One arm of a small robot's forelimb frame is driven by a servo. The other, on the right, only needs a pivot, and this bracket holds it.

Datum: top of the plate at its right edge, below the shoulder axis; x forward, y inboard, z up.
- Pivot: a 2 mm pin along y at z 3.5. The arm's hub turns outside the plate's edge, from y -0.4 to -4. The pin's inner locking wire sits at y 2.5, against the bracket, and the pin ends at y 3.9.
- Plate: tapped M1.6 at x -5.1 and 5.1, y 2.6. Screw heads are 3.2 mm across and 1.3 mm high.
- Battery: a soft pouch whose side stands at y 5.7, from z 2 up. The screw heads must never press into it.

For a hard landing allow 20 N at the pin, in any direction across it. Five a year, used indoors.

The pin's inner wire fixes the lug: it fills the space from the plate's edge to y 2.4. Its eye has a 2.6 mm radius round a 2.2 mm bore. The hub pushes 3.4 mm outboard of the lug's middle, so 20 N makes 68 N·mm, or about 24 MPa in the 3 x 2.4 mm beside the bore. Resin breaks at 50 to 65.

The lug stands on a foot 2 mm thick and 14.8 mm long, with a 1.8 mm hole for a screw on either side of it, clear of the eye.

A soft battery next to steel screw heads is the real risk here. A thin wall, 0.8 mm thick and 4 mm high, runs along the foot's inner edge. It rises above the heads, which end at 3.3 mm, and leaves 0.5 mm to the pouch. The pin ends 0.5 mm short of it.

Resin printing makes lug, foot and wall in one piece without tooling. The bracket is printed standing on its foot.

The part in build123d (millimetres):

```python
"""Shoulder bracket. Origin under the shoulder axis, at the plate's edge."""

from build123d import *

EYE_R = 2.6
LEAD_IN = 0.3
FORK_T = 6.4
PIN_HOLE_D = 2.2
FIX_HOLE_D = 1.8
FOOT_T = 2
FORE_GAP = 0.4
FORE_HUB_T = 3.6
MINI_W = 7
LUG_SCREW_PITCH, LUG_FOOT_W = 10.2, 5.2
LUG_T = FORK_T - FORE_HUB_T - FORE_GAP


def span(x0, x1, y0, y1):
    with BuildSketch() as sketch:
        with Locations(((x0 + x1) / 2, (y0 + y1) / 2)):
            Rectangle(abs(x1 - x0), abs(y1 - y0))
    return sketch.sketch


def mouths(part, diameter):
    """The round edges at the ends of every hole of that diameter."""
    return ShapeList(e for e in part.edges().filter_by(GeomType.CIRCLE) if e.is_closed and abs(2 * e.radius - diameter) < 0.001)


with BuildPart() as bracket:
    with BuildSketch() as foot:
        with Locations((0, LUG_FOOT_W / 2)):
            RectangleRounded(LUG_SCREW_PITCH + 4.6, LUG_FOOT_W, 1.5)
            with GridLocations(LUG_SCREW_PITCH, 0, 2, 1):
                Circle(FIX_HOLE_D / 2, mode=Mode.SUBTRACT)
    extrude(amount=FOOT_T)
    with BuildSketch(Plane.XZ):
        add(span(-EYE_R, EYE_R, 0, MINI_W / 2))
        with Locations((0, MINI_W / 2)):
            Circle(EYE_R)
            Circle(PIN_HOLE_D / 2, mode=Mode.SUBTRACT)
    extrude(amount=-LUG_T)
    chamfer(mouths(bracket, PIN_HOLE_D).sort_by(Axis.Y)[0], LEAD_IN)
    with Locations((0, LUG_FOOT_W, 0)):  # keeps the screw heads off the battery
        Box(LUG_SCREW_PITCH + 4.6, 0.8, 2 * FOOT_T, align=(Align.CENTER, Align.MAX, Align.MIN))

result = bracket.part
```
